Three hand slides on each cutting machine are moved by the same small gear shaft, so we need 9,000 a year.

Take the middle of the rack's width as zero, along the shaft. The rack has module 1 and a 20 degree pressure angle, and its pitch line lies 8 mm from your axis. The shaft sits in a blind 18 mm bore in aluminium, from -8 to 36, and can only be pushed in from the open end. The rack breaks into the side of this bore. At 27 an M4 screw enters from the side, and its tip stops 7.4 mm from the axis; it must keep the shaft from coming out. A handwheel with a 10 mm bore, 11 deep, starts at 36.5, and its M5 set screw is at 41.5.

The hand puts in about 0.5 N m. Expect grit and no regular oil.

A pitch line at 8 mm with module 1 means 16 teeth, and so a tip diameter of 18 mm. That is the bore's own size, which settles the layout: turned to 17.95, the toothed end slides in through the bore and its tips act as the inner bearing.

The teeth are 14 mm long and stop 1 mm short of the bore's floor. Beside them the shaft drops to 12 mm, below the tooth roots, so the hob can run out. From 18 to 36.5 it is 17.95 again, as the outer bearing. It stands 0.5 mm out of the bore, so the handwheel does not rub on the casting.

A groove 14 mm across and 4.2 mm wide takes the keeper's tip. The 9.97 mm stub has a flat for the set screw, so a burr there cannot jam the handwheel on.

C45 is turned and hobbed, then blackened against rust.

The model, in CadQuery:

```python
"""Pinion."""

from math import acos, cos, pi, radians, sin, tan
import cadquery as cq

PRESSURE_ANGLE = 20
PINION_GEAR = (1, 16, 0.12)  # module, teeth, backlash
PINION_FACE = 14
PINION_TOP = 36
KEEPER_Z = 27
PINION = [(17.95, -PINION_FACE / 2), (17.95, PINION_FACE / 2), (12, PINION_FACE / 2), (12, 18), (17.95, 18), (17.95, PINION_TOP + 0.5),
          (9.97, PINION_TOP + 0.5), (9.97, 46), (9, 46.5)]
PINION_GROOVE, PINION_FLAT = (14, KEEPER_Z - 2.1, KEEPER_Z + 2.1), (4, 38)


def half_section(outside):
    """The half section of a solid round piece."""
    return [(0, outside[0][1]), *((d / 2, z) for d, z in outside), (0, outside[-1][1])]


def tooth_gap(gear, start, end):
    """One gap of an involute gear, on +x."""
    module, teeth, backlash = gear
    pitch_r, angle = module * teeth / 2, radians(PRESSURE_ANGLE)
    base_r, root_r, out_r = pitch_r * cos(angle), pitch_r - 1.25 * module, pitch_r + 1.25 * module

    def flank(r, side):
        roll = acos(min(base_r / r, 1))
        half = pi / (2 * teeth) + backlash / (2 * pitch_r) - (tan(angle) - angle) + (tan(roll) - roll)
        return r * cos(half), side * r * sin(half)

    start_r = max(base_r, root_r + 0.1)
    mid_r = pitch_r + 0.2 * module
    return (
        cq.Workplane("XY", origin=(0, 0, start))
        .moveTo(*flank(root_r, -1))
        .lineTo(*flank(start_r, -1))
        .threePointArc(flank(mid_r, -1), flank(out_r, -1))
        .lineTo(*flank(out_r, 1))
        .threePointArc(flank(mid_r, 1), flank(start_r, 1))
        .lineTo(*flank(root_r, 1))
        .close()
        .extrude(end - start)
    )


def cut_teeth(body, gear, start, end):
    """Spur teeth; a tooth stands on +x."""
    teeth = gear[1]
    gap = tooth_gap(gear, start - 0.5, end + 0.5)
    for i in range(teeth):
        body = body.cut(gap.rotate((0, 0, 0), (0, 0, 1), (i + 0.5) * 360 / teeth))
    return body


pinion = cq.Workplane("XZ").polyline(half_section(PINION)).close().revolve(360, (0, 0, 0), (0, 1, 0))

groove_d, groove_start, groove_end = PINION_GROOVE
groove = (
    cq.Workplane("XY", origin=(0, 0, groove_start))
    .circle(groove_d / 2 + 15)
    .circle(groove_d / 2)
    .extrude(groove_end - groove_start)
)
pinion = pinion.cut(groove)

pinion = cut_teeth(pinion, PINION_GEAR, -PINION_FACE / 2, PINION_FACE / 2)

flat_x, flat_z = PINION_FLAT
flat = cq.Workplane("XY", origin=(flat_x, 0, flat_z)).box(
    10 - flat_x, 20, PINION[-1][1] - flat_z, centered=(False, True, False)
)
pinion = pinion.cut(flat)

result = pinion
```
